One piece has to turn a piston's stroke into the movement of three gripper jaws, both ways: 5.2 mm down closes each jaw by 3 mm. Heights are in mm from the floor of the jaws' slots, with the jaws open.

Each jaw, at 120° spacing, has an inclined T-slot leaning 30° from the axis, lower end outward: 2.64 across, 6.5 wide, mouth 3.2, lips 2 thick. Its outer face passes radius 10.7 at height 4.97. The jaw's foot fills 0.03 to 4.97.

The housing leaves neck slots 6 wide, a central hole of 11.6, and floor windows 6.2 wide out to radius 12. A cover lies at 8.4, the pocket's bottom at −8. The piece goes in from above.

A 7.96 rod ends at −0.5; an M4 bolt comes through it up to 5.6. The piston pulls with 308 N and pushes with 344 N, at worst all on one jaw. Any jaw must fit any place. 1,000 a year, greased.

A travel of 5.2 mm for 3 mm at the jaw sets the ramps at 30°. The narrow slots set the plan: a hub of 11 mm and three arms 5.5 mm wide, which pass down through the necks and windows.

Each arm ends in a T-rib. Its outer face opens the jaw and its back pulls the lips to close it. The rib is 2.6 mm thick, 0.04 under the jaw's slot, on a 2.9 mm stem. Behind it a 2.6 mm groove takes the 2 mm lip and lets the grinding wheel in.

I turn and mill the wedge from 16MnCr5, case-harden it with the thread plugged, and grind both faces of every rib, so jaws interchange.

The arms are 6.5 mm high and stop 0.4 mm under the cover. Closed, the hub stays 0.3 mm off the pocket's bottom. A seat 2 mm deep centres the rod, and the bolt engages about 6 mm of M4 thread. Chamfered arm tips lead the wedge in.

The model, in CadQuery:

```python
"""Wedge, z from the underside of its arms, which lies 1.5 over the floor of the jaws' slots with the jaws open."""

from math import cos, radians
import cadquery as cq

M4 = (4, 0.7, 3.3)
LEAD = 0.3
JAW_ANGLES = (90, 210, 330)
RAMP = 30  # lean of the wedge's ramps from the axis
ROD_D = 8  # H7 in bush, piston and wedge
SLOT_H = 5
GUIDE_PLAY = 0.06  # the head's hard coat takes up 0.025 of it
JAW_OPEN_R = 9.8
FOOT_W = 12
FOOT_T = SLOT_H - GUIDE_PLAY
T_MOUTH_W = 3.2
SHOULDER_X = 0.9  # where the slot's floor, which the wedge pushes on, passes the top of the foot
HOOK_PLAY = 0.04  # slot H7 and rib h6, each ground to size on both faces: any jaw fits any arm
WEDGE_D, WEDGE_H, ARM_W, ARM_ROOT_R = 22, 6.5, 5.5, 4.5  # its arms pass down through the necks of the head's slots
WEDGE_RISE = 1.5  # of the arms' underside over the slots' floor, jaws open
TIP_LEAD = 0.5  # chamfer under the arms' tips
HUB_D, HUB_H, HUB_STEP, HUB_SEAT_H, WEDGE_THREAD = 11, 4, 0.2, 2, 7.5
RIB_T, STEM_W = 2.6, T_MOUTH_W - 0.3  # each arm ends in an inclined T-rib
LIP_GROOVE_W = 2.6  # room behind the rib for the jaw's lip, and for the grinding wheel
RAMP_Z = FOOT_T + GUIDE_PLAY / 2 - WEDGE_RISE
RAMP_R = JAW_OPEN_R + SHOULDER_X - HOOK_PLAY / 2 / cos(radians(RAMP))  # where a ramp's face passes RAMP_Z

r, hub = WEDGE_D / 2, HUB_D / 2
seat_z = HUB_SEAT_H - HUB_H
wedge = (
    cq.Workplane("XZ")
    .polyline([
        (ROD_D / 2 + LEAD, -HUB_H), (hub - LEAD, -HUB_H), (hub, LEAD - HUB_H), (hub, 0),
        (r - TIP_LEAD, 0), (r, TIP_LEAD), (r, WEDGE_H),
        (M4[2] / 2, WEDGE_H), (M4[2] / 2, seat_z + WEDGE_THREAD), (M4[0] / 2, seat_z + WEDGE_THREAD),
        (M4[0] / 2, seat_z), (ROD_D / 2, seat_z), (ROD_D / 2, LEAD - HUB_H),
    ])
    .close()
    .revolve(360, (0, 0, 0), (0, 1, 0))
)

# Three arms
arms = (
    cq.Workplane("XY", origin=(0, 0, -HUB_STEP))
    .polarArray(0, JAW_ANGLES[0], 360, len(JAW_ANGLES))
    .box(2 * WEDGE_D, ARM_W, HUB_STEP + WEDGE_H, centered=(False, True, False))
    .edges("|Z")
    .filter(lambda e: e.Center().Length < WEDGE_D)
    .fillet(ARM_ROOT_R)
)
gaps = (
    cq.Workplane("XY", origin=(0, 0, -HUB_STEP))
    .circle(WEDGE_D)
    .extrude(HUB_STEP + WEDGE_H)
    .cut(arms)
)
wedge = wedge.cut(gaps)

# On each a ramp, and behind it a groove on either side for the jaw's lips
ramp = cq.Workplane("XY").box(WEDGE_D, FOOT_W, WEDGE_H, centered=(True, True, False))
grooves = (
    cq.Workplane("XY", origin=(0, 0, -RIB_T - LIP_GROOVE_W))
    .pushPoints([(0, side * (STEM_W + ARM_W) / 2) for side in (-1, 1)])
    .box(WEDGE_D, ARM_W, LIP_GROOVE_W, centered=(True, True, False))
)
for a in JAW_ANGLES:
    for tool in (ramp, grooves):
        wedge = wedge.cut(
            tool.rotate((0, 0, 0), (0, 1, 0), 90 - RAMP)
            .translate((RAMP_R, 0, RAMP_Z))
            .rotate((0, 0, 0), (0, 0, 1), a)
        )

result = wedge
```
